A guide roller at the foot of each moving mast rail needs an axle. The roller is a sealed bearing with a 30 mm bore, 20 mm wide and 75.4 mm across, and carries up to 7 kN.

Work from the outer face of the rail's web. The web is 12.7 mm thick, with a 30 mm hole that opens to 36 mm on the far side. The far side must end flush, because a carriage roller passes less than 6 mm from it. The next rail's web faces you 28.3 mm away.

The same axle takes the side thrust, about 2.2 kN, through a plastic pad. The pad has a 20.1 mm stem, 8 mm long, that sits on about 2 mm of shims and stands out 2 mm. The roller must come off for replacement without cutting anything. We need 600 a year.

There are only 28.3 mm for roller, retainer and pad, so everything is stacked tightly on one turned S355 pin, a steel that also welds well.

A spigot 29.9 mm in diameter and 6 mm long enters the web's hole. The remaining 6.7 mm behind it is filled by a plug weld, kept level with the web so that the carriage roller clears it. A collar 40 mm across and 2.5 mm thick seats on the web and spaces the roller off it. The bearing seat is 30.01 mm for a light press, followed by a groove for a standard 30 mm circlip, so the roller can be pulled off.

The pin ends 26 mm from the web. A hole 20 mm wide and 10 mm deep takes shims and pad, which leaves 0.3 mm to the next rail. At the web, 7 kN on a 12.5 mm lever bends the pin with 33 MPa.

The model, in build123d:

```python
"""Foot pin. Spigot for the weld, collar, bearing seat, circlip groove and a hole for the thrust pad."""

from build123d import *

LEAD_IN = 0.8
ROLLER = (30, 75.4, 20)  # 0.8 under the rails' gap; larger grades take up a wide rail
PIN_COLLAR_D = 40
PIN_NOSE = 3.5
FOOT_SPIGOT = 6
FOOT_COLLAR = 2.5


def rod(d, z0, z1, place=Location(), mode=Mode.ADD):
    with Locations(place * Location((0, 0, (z0 + z1) / 2))):
        Cylinder(d / 2, abs(z1 - z0), mode=mode)


def bore(d, z0, z1, place=Location()):
    rod(d, z0, z1, place, Mode.SUBTRACT)


def lead_in(part, *rims, size=LEAD_IN):
    """Chamfers the round edges given as (diameter, z)."""
    rounds = part.edges().filter_by(GeomType.CIRCLE)
    chamfer([e for e in rounds for d, z in rims if abs(2 * e.radius - d) < 0.01 and abs(e.arc_center.Z - z) < 0.01], size)


CLIP_30 = (28.6, 1.6)
PAD_HOLE = (20, 10)
collar = FOOT_COLLAR
spigot = FOOT_SPIGOT
pad = True

d, seat = ROLLER[0] + 0.01, collar + ROLLER[2]
with BuildPart() as p:
    rod(ROLLER[0] - 0.1, -spigot, 0)
    rod(PIN_COLLAR_D, 0, collar)
    rod(d, collar, seat)
    rod(CLIP_30[0], seat, seat + CLIP_30[1])
    rod(d, seat + CLIP_30[1], seat + PIN_NOSE)
    lead_in(p, (ROLLER[0] - 0.1, -spigot), (d, seat + PIN_NOSE), size=0.5)
    if pad:
        bore(PAD_HOLE[0], seat + PIN_NOSE - PAD_HOLE[1], seat + PIN_NOSE)

result = p.part
```
